Two wire looms, each up to 5 mm thick, run along the roll axis of a robot's forearm and twist by ±180°. Around them spins a motor shaft at up to 3,000 rpm. A guard must separate the two and leave the looms as much width as possible.

Distances run rearward along the axis from a step in the forearm's hub:

- 0 to 11 mm: seat in the hub, bored to suit; the guard turns with it.
- 12 to 68.5 mm: spinning drive, 19 mm bore.
- 68.5 to 102 mm: spinning shaft, 15.5 mm bore.
- 103 to 108.5 mm: fixed plastic bush, bored to suit with 0.2 mm radial play, closed by a flared mouth.
- The step and the mouth can be made to cover the guard's end faces.

Dry, some grease nearby. Build rate: 200 a year, one each.

Width is scarce: everything must fit inside a 15.5 mm spinning bore. A 14 mm tube leaves 0.75 mm all round, more than the 0.2 mm that the rear bush lets it wander. A wall of 0.5 mm then gives the looms a 13 mm bore. A plastic tube with a 1.5 mm wall would leave only 11 mm.

Stainless steel is stiff enough at that thickness to stay straight between its two supports, and it needs no coating that the bush could wear off. The length is 108 mm: from the hub's step, through the shaft, to 0.5 mm short of the bush's end wall. The front 11 mm are bonded into the hub.

It is stock tube, sawn to length. Its thin edges would cut insulation. The step and the flared mouth are bored 13 mm like the tube, to take no width, so they would cover its end faces, if left as sawn, only while it is central: when it lies against the bush, its bore stands 0.2 mm inside the mouth, and a saw's burr would stand out further. So both ends are deburred, and their inner edges rounded to 0.3 mm; the 0.2 mm that is left of the end faces then stays at least 0.1 mm behind the step and the mouth.

The part in OpenSCAD (millimetres):

```openscad
// Roll cable tube.

$fn = 96;

ROLL_TUBE = [14, 0.5, 108];  // outside diameter, wall, length
TUBE_ROUND = 0.3;  // of the inner edges, once deburred; more than the 0.2 that the tube wanders in its bush

module make_tube(outside, wall, length) {
    bore = outside / 2 - wall;
    step = 90 / 16;

    rotate_extrude()
        polygon(concat(
            [[outside / 2, 0], [outside / 2, length]],
            [for (i = [0 : 16])
                [bore + TUBE_ROUND + TUBE_ROUND * cos(90 + i * step),
                 length - TUBE_ROUND + TUBE_ROUND * sin(90 + i * step)]],
            [for (i = [0 : 16])
                [bore + TUBE_ROUND + TUBE_ROUND * cos(180 + i * step),
                 TUBE_ROUND + TUBE_ROUND * sin(180 + i * step)]]
        ));
}

make_tube(ROLL_TUBE[0], ROLL_TUBE[1], ROLL_TUBE[2]);
```
